- Keeps the air humid round a small glass on a balance that reads 0.001 mg, so that weighed water doesn't evaporate.
- Datum: the balance's top face, on the axis of its pan.
- Balance: a raised ring, 39.6 mm outside and 3 mm high, is there to centre the trap. The pan is 26 mm wide and must stay free.
- Glass: 23 mm wide, from 6 to 54 mm high.
- Lid: an 80 mm disc that seats at height 62, with a spigot 71.7 mm wide reaching 3 mm down.
- The cabinet's deck surrounds the trap with a 92 mm hole and must not touch it.
- Water store: at least 45 ml, open to the air round the glass.
- Always wet; emptied and wiped by hand. 12 a year.

Everything round the pan's axis is round, so this is a turned ring that stands on the balance's housing and leaves the pan alone. Its 40 mm bore drops over the raised ring and clears the pan by 7 mm all round.

The outside is 80 mm, like the lid, and keeps 6 mm from the deck. Between two 4 mm walls lies a moat 12 mm wide and 24 mm deep. It holds π x (36² - 24²) x 24 = 54 ml.

The heights make it work. The inner wall ends at 56 mm, above the glass's rim at 54, so the water stands close to the mouth where evaporation happens. The lid's spigot ends at 59 mm. That leaves a 3 mm gap through which humid air reaches the glass.

It is turned from hollow 6061-T6 bar, which saves boring out the middle. The narrow, deep moat is milled. Anodising protects the aluminium from standing water.

The model, in FreeCAD:

```python
"""Evaporation trap."""

import FreeCAD as App
import Part
from FreeCAD import Vector

CHAMFER = 0.5
TRAP_WELLS = (40, 80)
TRAP_H = 62
TRAP_WALL = 4
TRAP_MOAT = (12, 24)


def turned(points):
    """A profile of (radius, z), revolved about z."""
    corners = [Vector(u, 0, v) for u, v in points]
    profile = Part.Face(Part.makePolygon(corners + corners[:1]))
    return profile.revolve(Vector(0, 0, 0), Vector(0, 0, 1), 360)


def trap_d(well):
    return well + 2 * (TRAP_MOAT[0] + 2 * TRAP_WALL)


TRAP_RIM = TRAP_H - 6


def evaporation_trap(well):
    """Water in its moat keeps the air round the vessel humid."""
    r, bore, floor_z = trap_d(well) / 2, well / 2, TRAP_RIM - TRAP_MOAT[1]
    return turned([
        (bore + CHAMFER, 0),
        (r - CHAMFER, 0),
        (r, CHAMFER),
        (r, TRAP_H),
        (r - TRAP_WALL, TRAP_H),
        (r - TRAP_WALL, floor_z),
        (bore + TRAP_WALL, floor_z),
        (bore + TRAP_WALL, TRAP_RIM),
        (bore, TRAP_RIM),
        (bore, CHAMFER),
    ])


result = evaporation_trap(TRAP_WELLS[0])
Part.show(result)
```
